Please design the cover that closes the switchgear housing of a mobile downdraft welding table and carries its main switch and filter lamp. It lies over a 215 × 174 mm window in the machine's right wall. Datum: the window's centre; x to the rear, y up.

- M4 threads in the wall at (±117.5, ±97).
- A foam gasket round the window, 251 × 210 mm outside, held at 1.5 mm by spacers at those screws.
- Main switch at (−63, 3): a 6 mm spindle and four M4 screws on a 36 mm square. Turning it takes about 0.5 N m.
- Lamp at (45, 3): a standard 22 mm device to IEC 60947-5-1, with its locating lug upward.

An earth wire is connected to the cover's back. Gloved hands, grinding dust and some spatter reach the front; the room is dry. Yearly need: 400.

The cover has to seal a window, hold two devices and take an earth connection. A flat plate does all three, laser cut from 2 mm stainless steel 304. It needs no paint, so scratches from gloves and grit don't start rust, and an earth stud on its back meets bare metal without masking.

At 255 × 214 mm it overlaps the gasket by 2 mm on every side and puts the four 4.5 mm screw holes 10 mm from its edges.

The switch's spindle passes a 10 mm hole with 2 mm to spare all round. Four 4.5 mm holes take the switch's screws. Its turning moment loads each by only 0.5 N m / (4 × 25.5 mm) = 5 N.

The lamp's hole is 22.5 mm, with a notch 3.2 mm wide that brings it to 24.1 mm. The lug lies in that notch and stops the lamp from turning while its nut is tightened.

The part in FreeCAD (millimetres):

```python
"""Control plate."""

import FreeCAD as App
import Part
from FreeCAD import Vector

DECK = 2
CLEAR = {4: 4.5, 5: 5.5, 6: 6.6, 8: 9, 10: 11}
PANEL_AT, PANEL_SIZE, PANEL_SCREW_INSET = (130, 279), (255, 214), 10
PANEL_SCREWS = [(PANEL_AT[0] + a * (PANEL_SIZE[0] / 2 - PANEL_SCREW_INSET), PANEL_AT[1] + b * (PANEL_SIZE[1] / 2 - PANEL_SCREW_INSET)) for a in (-1, 1) for b in (-1, 1)]
SWITCH_AT = (67, 282)
SWITCH_SCREWS = 36
SWITCH_HOLE = 10
LAMP_AT = (175, 282)
LAMP_HOLE, LAMP_NOTCH = 22.5, (3.2, 24.1)  # IEC 60947-5-1


def square_of(side):
    return [(a * side / 2, b * side / 2) for a in (-1, 1) for b in (-1, 1)]


def drill(shape, points, d, depth=4):
    """Holes through the sheet at these points."""
    start = (DECK - depth) / 2
    return shape.cut([Part.makeCylinder(d / 2, depth, Vector(x, y, start)) for x, y in points])


def on_panel(at):
    return (at[0] - PANEL_AT[0], at[1] - PANEL_AT[1])


plate = Part.makeBox(PANEL_SIZE[0], PANEL_SIZE[1], DECK, Vector(-PANEL_SIZE[0] / 2, -PANEL_SIZE[1] / 2, 0))
plate = plate.makeFillet(4, [e for e in plate.Edges if e.BoundBox.ZLength > DECK / 2])

# IEC 60947-5-1, with its notch
x, y = on_panel(LAMP_AT)
plate = drill(plate, [(x, y)], LAMP_HOLE)
notch = Part.makeBox(LAMP_NOTCH[0], LAMP_NOTCH[1] - LAMP_HOLE / 2, DECK + 2, Vector(x - LAMP_NOTCH[0] / 2, y, -1))
plate = plate.cut(notch)

plate = drill(plate, [on_panel(p) for p in PANEL_SCREWS], CLEAR[4])
x, y = on_panel(SWITCH_AT)
plate = drill(plate, [(x, y)], SWITCH_HOLE)
plate = drill(plate, [(x + a, y + b) for a, b in square_of(SWITCH_SCREWS)], CLEAR[4])

result = plate
Part.show(result)
```
